- Back sheet of a flat, hollow water disc that lies inside a ring-shaped saw blade and follows it into the cut.
- Datum: blade centre, on the face that rests on the chassis (z = 0, z toward the front sheet).
- The cut's walls lie at z = -0.7 and z = +3.5; keep 0.5 mm clear of both.
- Front sheet: 277 mm across, 1 mm thick, spot-welded on, with a water room 0.8 mm high.
- Blade bore: 290 mm. Drive wheel: 54 mm across, centred at (120, 0).
- Chassis: four M5 threads at (100, ±38) and (126, ±38).
- Water arrives at (119, 50) through a welded stainless tube, 8 mm outside and 5 mm bore.
- Up to 1 bar inside; slurry outside; the rim must find its way into the cut.
- Yearly need: 3,000.

From the chassis face to the cut's far wall there are 3.5 mm. Less clearance, front sheet and water room, 1.2 mm remain for this piece. I use 1 mm stainless 304, which welds to the front sheet and the tube and doesn't rust in slurry. The blank is flat, so it is laser-cut and needs no tool.

The outside matches the front sheet at 277 mm, which leaves 6.5 mm to the blade's bore all round. A round notch of 28.5 mm radius clears the drive wheel by 1.5 mm and is open at the rim.

The back edge of the rim is ground to a bevel 1.2 mm wide and 0.45 mm deep. It leads the disc into the cut where a square edge could catch on the mouth. Four 5.5 mm holes take the M5 screws, and a 5 mm hole continues the tube's bore.

The model, in FreeCAD:

```python
"""Disc back."""

import FreeCAD as App
import Part
from FreeCAD import Vector

SIDES = (1, -1)
DISC_R = 138.5
DISC_T = 1
DISC_BEVEL = (1.2, 0.45)
DISC_SCREWS = [(x, side * 38) for x in (100, 126) for side in SIDES]
INLET = (119, 50)
INLET_BORE = 5
DRIVE = (120, 0)
WHEEL_R = 27

DISC_NOTCH = WHEEL_R + 1.5

bevel = Part.makeCone(DISC_R - DISC_BEVEL[0], DISC_R, DISC_BEVEL[1])
rim = Part.makeCylinder(DISC_R, DISC_T - DISC_BEVEL[1], Vector(0, 0, DISC_BEVEL[1]))
sheet = bevel.fuse(rim)

holes = [(DRIVE, DISC_NOTCH)]
holes += [(point, 5.5 / 2) for point in DISC_SCREWS]
holes += [(INLET, INLET_BORE / 2)]
for (x, y), radius in holes:
    sheet = sheet.cut(Part.makeCylinder(radius, DISC_T + 2, Vector(x, y, -1)))

result = sheet.removeSplitter()
Part.show(result)
```
